Round workpiece bodies, 40 mm across and 25 mm high, slide one after another down a channel. This part stops the first one where a robot can grip it. Datum: a point on the channel's centre line, 84 mm above a module plate.

- The channel falls at 32°. It is 50 mm wide outside and 45 inside, and ends 67.5 mm down the slope from the datum. Its floor lies 8.5 mm below the datum, square to the slope.
- The 4 mm plate has holes for M5 screws from below, 66 mm from the datum horizontally and 15 mm to either side.
- The body must run in without catching, and stop within 1 mm sideways.
- The gripper needs at least the upper 13 mm of the body free. Its jaws reach past the body's rim, by 17 mm at their tips and 25 mm at their root.
- A sensor head with an M4 thread, 4.5 mm long, and a 7 mm hexagon must see the body.
- 150 a year.

If the floor changed slope at the channel's end, a body would tip and jam there. So the nest is a wedge whose floor continues at 32°, set 0.5 mm lower than the channel's floor: a body steps down and never meets an edge.

It is milled from a block of 6061-T6, tumbled and anodised, and begins 0.5 mm beyond the channel. The mouth is 47 mm wide, wider than the channel's 45 mm inside, and narrows to a round seat of 41 mm. That gives the body 0.5 mm a side.

The pocket is 10 mm deep, so 15 mm of the body stands free for the jaws. The end wall is 6.5 mm thick behind the seat. The sensor's M4 hole runs through it along the slope, 5 mm above the floor, and has more length than the head's thread needs.

The foot is cut level with the plate and has two M5 threads, 10 mm deep.

The nest doesn't part the bodies. The next one comes to rest against the first, with no gap where the jaws need 17 mm at their tips and 25 mm at their root, so they would come down on it whichever way they are turned. No shape of the nest cures that, so a gate is asked of the channel's designer: a pin through the floor that stops the next body's rim 52 mm down the slope from the datum, and a second pin further up that holds the row while the first lets one body through. With one pin alone, the whole row would run down together. The held body touches the next one on the centre line, 52 - 40 = 12 mm down the slope, so the second pin rises there 15 mm to the side, where the round rims stand 2 x (20 - 13.23) = 13.5 mm apart. The body in the seat has its upper rim at 92.5 - 20 = 72.5 mm, and the jaws' tips reach up to 72.5 - 17 = 55.5 mm, so they miss the next body by 3.5 mm. The first pin may stand 8 mm above the channel's floor at most: that is 1.5 mm below the nest's top, and the tips pass over it. It opens only while the sensor sees no body in the nest and the robot signals that its jaws are clear: the sensor loses a body that is lifted 5 mm, and the next one, 25 mm high, would run into it. The nest's back drops upright to the plate, and leaves the room under the channel free for the gate. Until the channel has it, only a lone body can be gripped, and each may be let in only once the nest is empty. Either way the jaws must come down with their tips up the slope: with their root there, they would still strike a body 20.5 mm back.

The part in CadQuery (millimetres):

```python
"""Pick-up nest."""

import math
import cadquery as cq


def both(size, about=0):
    return (about - size, about + size)


PITCH = {2.5: 0.45, 3: 0.5, 4: 0.7, 5: 0.8, 6: 1, 7: 0.75, 8: 1.25, 10: 1.5, 12: 1, 16: 1, 22: 1.5, 25: 1.5, 32: 1.5}
TROLLEY_Z = (65, 750)
PLATE_T = 32
TOP = TROLLEY_Z[1] + PLATE_T
WORK_D = 40
POST, MODULE_T = (16, 15), 4
DECK = TOP + POST[1] + MODULE_T
NEST, NEST_FLOOR, NEST_TOP, NEST_SEAT, NEST_MOUTH = (68, 119, 50), -9, 1, 92, 47  # mouth, end and width; all measured along, across and square to the channel, from the datum
NEST_SCREWS = [(66, v) for v in both(15)]
NEST_FIBRE = (0, -4)
FIBRE_HEAD = (4, 4.5, 12)  # thread, its length, and the length outside; its hexagon seats before its tip reaches the workpiece
FEED_Z = DECK + 84
FEED_SLOPE = 32


def tap(part, points, plane, depth, size):
    """Blind tapped holes, with the tap drill's run-out beyond the thread."""
    core = round(size - PITCH[size] + 0.001, 1 if size > 3 else 2)
    floor = depth + 2 * PITCH[size]
    hole = (
        cq.Workplane("XZ")
        .polyline([
            (0, 0),
            (size / 2, 0),
            (size / 2, depth),
            (core / 2, depth),
            (core / 2, floor),
            (0, floor + core / 2 * math.tan(math.radians(20))),
        ])
        .close()
        .revolve(360, (0, 0), (0, 1))
        .val()
    )
    for u, v in points:
        part = part.cut(cq.Workplane(obj=hole.moved(plane.location * cq.Location((u, v, 0)))))
    return part


SIN, COS = math.sin(math.radians(FEED_SLOPE)), math.cos(math.radians(FEED_SLOPE))
NEST_FOOT = cq.Plane(  # the module's plate, as the nest sees it
    origin=((FEED_Z - DECK) * SIN, 0, -(FEED_Z - DECK) * COS),
    xDir=(COS, 0, SIN),
    normal=(-SIN, 0, COS),
)


def make_pick_up_nest():
    """Its floor continues the channel's slope, so that a body runs through the flared mouth into the seat.

    The origin is the datum; x runs down the slope and z square to it, so the part is drawn tilted by 32 degrees.
    """
    (mouth, end, width), r = NEST, WORK_D / 2 + 0.5
    heel = mouth * COS + NEST_FLOOR * SIN
    toe = (end - (FEED_Z - DECK) * SIN) / COS
    foot = [(p.x, p.z) for p in (NEST_FOOT.toWorldCoords((x, 0, 0)) for x in (heel, toe))]
    part = (
        cq.Workplane("XZ")
        .polyline([(mouth, NEST_TOP), (mouth, NEST_FLOOR), *foot, (end, NEST_TOP)])
        .close()
        .extrude(width / 2, both=True)
    )

    # the seat and the flared mouth, joined by their common tangents
    flare = NEST_MOUTH / 2
    u = (flare - r) / (NEST_SEAT - mouth)
    v = math.sqrt(1 - u**2)
    channel = (
        cq.Workplane("XY", origin=(0, 0, NEST_FLOOR))
        .moveTo(NEST_SEAT + r * u, r * v)
        .lineTo(mouth + flare * u, flare * v)
        .threePointArc((mouth - flare, 0), (mouth + flare * u, -flare * v))
        .lineTo(NEST_SEAT + r * u, -r * v)
        .threePointArc((NEST_SEAT + r, 0), (NEST_SEAT + r * u, r * v))
        .close()
        .extrude(NEST_TOP - NEST_FLOOR)
    )
    part = part.cut(channel)

    part = tap(part, NEST_SCREWS, NEST_FOOT, 10, 5)

    # tapped for the sensor's head
    fibre = (
        cq.Workplane("YZ", origin=(NEST_SEAT, 0, 0))
        .center(*NEST_FIBRE)
        .circle(FIBRE_HEAD[0] / 2)
        .extrude(end - NEST_SEAT)
    )
    return part.cut(fibre)


result = make_pick_up_nest()
```
